This is the elastic gear of a 50:1 strain wave unit; it carries torque from a fixed toothed ring to the output. Heights count from the unit's rear face, against which the customer's part is bolted.

- Fixed ring: 102 teeth, module 0.5, 20°, tips 51.24 mm, roots 52.6 mm, at 13 to 18.2 mm. Its back, up to 69 mm across, lies at 4.4 mm.
- Oval bearing inside: 49.05 mm when round, 5.2 mm wide, centred at 15.2 mm. It lifts the rim 0.5 mm at two opposite places, turning at up to 6,500 rpm.
- Output ring: 90 mm outside, rear face at 2.4 mm, bore 75.5 mm, 1.4 mm deep. A 2.5 mm pin stands 1.4 mm out of it at 42 mm radius, at 90°. An O-ring in its rear face, on 78 mm, seals against the flange.
- Customer: 74 mm spigot; twelve M3 screws through on 84 mm, from 15°.
- Two countersunk M2.5 screws on 83 mm, at 0° and 180°.

Torque: 17 N m rated, 69 N m momentary. Greased. 5,000 yearly.

The rim bends 13,000 times a minute, so thin, even sections matter most. I shape it as a short hat in 42CrMo4, forged and tempered to 42 HRC before cutting. It is turned and ground, and its 100 teeth are hobbed last on the ground bore.

The wall is 0.24 to 0.30 mm thick. The diaphragm thins from 0.26 mm at the knee to 0.15 mm, then grows to 0.18 mm at the edge. At 69 N m its weakest circle, 29 mm in radius, sees 87 MPa of shear.

Lifted, the hat cones by 0.0425, and the tooth gaps sink forward at that slope to keep the flanks in line. Roots of R0.3 spread the bending. Tips at 51.18 mm pass the fixed teeth while the rim is round.

The flange is 2.4 mm thick. A 75.49 mm pilot centres it, and a pocket 1.6 mm deep clears the pin.

The part in FreeCAD (millimetres):

```python
"""Flexspline. A short hat: toothed rim, thin wall, knee, a diaphragm that is thinnest midway, and the flange."""

import math
import FreeCAD as App
import Part
from FreeCAD import Vector

LENGTH = 19
EDGE = 0.3  # edge break and lead-in
BOLTS, BOLT_CIRCLE, BOLT_START = 12, 84, 15
BOLT_HOLE_D = 3.5
MODULE, FLEX_TEETH, RING_TEETH = 0.5, 100, 102
PRESSURE_ANGLE, SHIFT = 20, 1.3
THINNING, ROOT_R = 0.35, 0.3  # at half height the flexspline's teeth are slimmer than their gaps, so that its rim bends over wide, round roots
WAVE = MODULE * (RING_TEETH - FLEX_TEETH) / 2  # the cam's lift, and the depth of mesh
FLEX_TIP_D = 51.18
FLEX_ROOT_D = MODULE * (FLEX_TEETH + 2 * SHIFT - 2.5)  # in the plane of the balls
WAVE_FRONT, WAVE_W = 17.8, 5.2  # face and width of the wave generator; the host's shaft sets that face within 0.1
WAVE_Z = WAVE_FRONT - WAVE_W / 2
FLEX_FRONT = 18
FLEX_BORE_D, FLEX_LEAD = 49.06, 0.15
FLEX_WALL = 0.3
TEETH_BACK, TEETH_RAMP = 13, 1.5
FLANGE_D, FLANGE_T = 89.9, 2.4
PILOT_D, PILOT_H, PILOT_R, PILOT_EDGE, PILOT_PLAY = 75.5, 1.1, 0.2, 0.1, 0.01  # centres the flange in the outer ring
RECESS_D, RECESS_R = 74, 0.5  # the host's pilot, H7
DIAPHRAGM_KNEE = 0.26
DIAPHRAGM_MID = 0.15
DIAPHRAGM_EDGE = 0.18
THIN_INNER_D, THIN_OUTER_D = 58, 70  # its even, thinnest stretch
KNEE_WALL, KNEE_H, KNEE_R, KNEE_BACK_R = 0.24, 2, 0.6, 0.7
DIAPHRAGM_FRONT = FLANGE_T + PILOT_H
DIAPHRAGM_BACK = DIAPHRAGM_FRONT - DIAPHRAGM_MID
CONE = WAVE / (WAVE_Z - DIAPHRAGM_FRONT + DIAPHRAGM_MID / 2)
TAPER_START, TIP_RELIEF = 15, 0.15
PLUG_ANGLE = 90
PIN_POCKET_D = 2.7
PIN_POCKET_DEPTH = 1.6
SCREWS = 2
SCREW_CIRCLE = 83
SCREW_HOLE_D = 2.9
SCREW_SINK_D = 6.1  # the largest head of ISO 10642, 5.88, lies 0.1 under the mounting face
LEAD_ANGLE = 30
LEAD_RUN = 1 / math.tan(math.radians(LEAD_ANGLE))  # along the axis, for each mm of radius


def polar(radius, angle):
    return radius * math.cos(math.radians(angle)), radius * math.sin(math.radians(angle))


def flank(teeth, inner_d, outer_d, play):
    """Three points, outward, on the involute above the x axis: of a flexspline's tooth on that axis, or of a gap of the ring."""
    alpha, pitch_r = math.radians(PRESSURE_ANGLE), MODULE * teeth / 2
    half = (MODULE * (math.pi / 2 + 2 * SHIFT * math.tan(alpha)) - THINNING + play) / (2 * pitch_r) + math.tan(alpha) - alpha
    rolls = [(r, math.acos(pitch_r * math.cos(alpha) / r)) for r in (inner_d / 2, (inner_d + outer_d) / 4, outer_d / 2)]
    return [Vector(*polar(r, math.degrees(half - math.tan(roll) + roll)), 0) for r, roll in rolls]


def tooth_space(side, corner_r):
    """What lies on the x axis between a flank, given outward and below that axis, and its mirror image, with its inner corners rounded."""
    circle = Part.Circle(*side)
    reach = circle.Radius + corner_r
    x = side[0].x + corner_r
    center = Vector(x, circle.Center.y + math.sqrt(reach ** 2 - (x - circle.Center.x) ** 2), 0)
    foot = Vector(side[0].x, center.y, 0)
    end = circle.Center + (center - circle.Center) * (circle.Radius / reach)
    bend = center + (foot + end - center * 2).normalize() * corner_r
    points = [foot, bend, end, side[1], side[2]]
    other = [Vector(p.x, -p.y, 0) for p in points]
    curves = [
        Part.Arc(*points[:3]),
        Part.Arc(*points[2:]),
        Part.LineSegment(points[4], other[4]),
        Part.Arc(other[4], other[3], other[2]),
        Part.Arc(other[2], other[1], other[0]),
        Part.LineSegment(other[0], points[0]),
    ]
    return Part.Face(Part.Wire([curve.toShape() for curve in curves]))


def flex_gap():
    """Between two of the flexspline's teeth, in the plane of the balls."""
    turn = App.Rotation(Vector(0, 0, 1), -180 / FLEX_TEETH)
    return tooth_space([turn.multVec(p) for p in flank(FLEX_TEETH, FLEX_ROOT_D, FLEX_TIP_D + 2 * EDGE, 0)], ROOT_R)


def gap_rise(z):
    """How far the flexspline's gaps stand outside their place in the plane of the balls."""
    return CONE * (WAVE_Z - max(z, TAPER_START))


def section(*stretches):
    """A half section through the axis, from runs of corners (radius, z) or (radius, z, fillet)."""
    corners = [corner for stretch in stretches for corner in stretch]
    points = [Vector(corner[0], 0, corner[1]) for corner in corners]
    runs = []
    for i, corner in enumerate(corners):
        p = points[i]
        if len(corner) == 2:
            runs.append([p])
            continue
        size = corner[2]
        back = (points[i - 1] - p).normalize()
        ahead = (points[(i + 1) % len(points)] - p).normalize()
        half = back.getAngle(ahead) / 2
        setback = size / math.tan(half)
        bend = p + (back + ahead).normalize() * (size / math.sin(half) - size)
        runs.append([p + back * setback, bend, p + ahead * setback])
    edges = []
    for i, run in enumerate(runs):
        edges.append(Part.LineSegment(runs[i - 1][-1], run[0]).toShape())
        if len(run) == 3:
            edges.append(Part.Arc(*run).toShape())
    return Part.Face(Part.Wire(edges))


def flexspline_section():
    bore, tip, flange, pilot, recess = FLEX_BORE_D / 2, FLEX_TIP_D / 2, FLANGE_D / 2, (PILOT_D - PILOT_PLAY) / 2, RECESS_D / 2
    neck = bore + KNEE_WALL
    return {
        "bore": [(bore + FLEX_LEAD, FLEX_FRONT), (bore, FLEX_FRONT - FLEX_LEAD * LEAD_RUN), (bore, DIAPHRAGM_BACK, KNEE_BACK_R), (THIN_OUTER_D / 2, DIAPHRAGM_BACK),
                 (recess, DIAPHRAGM_FRONT - DIAPHRAGM_EDGE, RECESS_R), (recess, EDGE), (recess + EDGE, 0)],
        "flange": [(flange - EDGE, 0), (flange, EDGE), (flange, FLANGE_T - EDGE), (flange - EDGE, FLANGE_T)],
        "brim": [(pilot, FLANGE_T, PILOT_R), (pilot, DIAPHRAGM_FRONT - PILOT_EDGE), (pilot - PILOT_EDGE, DIAPHRAGM_FRONT), (THIN_INNER_D / 2, DIAPHRAGM_FRONT),
                 (neck, DIAPHRAGM_BACK + DIAPHRAGM_KNEE, KNEE_R), (neck, DIAPHRAGM_FRONT + KNEE_H)],
        "rim": [(bore + FLEX_WALL, TEETH_BACK - TEETH_RAMP), (tip - TIP_RELIEF, TEETH_BACK), (tip, TAPER_START), (tip, FLEX_FRONT - EDGE), (tip - EDGE, FLEX_FRONT)],
    }


start = flex_gap().translated(Vector(gap_rise(TAPER_START), 0, TAPER_START))
gap = start.extrude(Vector(0, 0, -(TAPER_START - TEETH_BACK + TEETH_RAMP)))
gap = gap.fuse(start.extrude(Vector(-CONE, 0, 1).normalize() * (LENGTH - TAPER_START)))

flexspline = section(*flexspline_section().values()).revolve(Vector(0, 0, 0), Vector(0, 0, 1), 360)

holes = []
for i in range(BOLTS):
    x, y = polar(BOLT_CIRCLE / 2, BOLT_START + i * 360 / BOLTS)
    holes.append(Part.makeCylinder(BOLT_HOLE_D / 2, FLANGE_T + 2, Vector(x, y, -1)))
for i in range(SCREWS):
    place = Vector(*polar(SCREW_CIRCLE / 2, i * 360 / SCREWS), 0)
    holes.append(Part.makeCylinder(SCREW_HOLE_D / 2, FLANGE_T + 1, place))
    holes.append(Part.makeCone(SCREW_SINK_D / 2, SCREW_HOLE_D / 2, (SCREW_SINK_D - SCREW_HOLE_D) / 2, place))
x, y = polar(BOLT_CIRCLE / 2, PLUG_ANGLE)
holes.append(Part.makeCylinder(PIN_POCKET_D / 2, PIN_POCKET_DEPTH, Vector(x, y, FLANGE_T - PIN_POCKET_DEPTH)))
flexspline = flexspline.cut(holes)

flexspline = flexspline.cut([gap.rotated(Vector(0, 0, 0), Vector(0, 0, 1), i * 360 / FLEX_TEETH) for i in range(FLEX_TEETH)])

result = flexspline
Part.show(result)
```
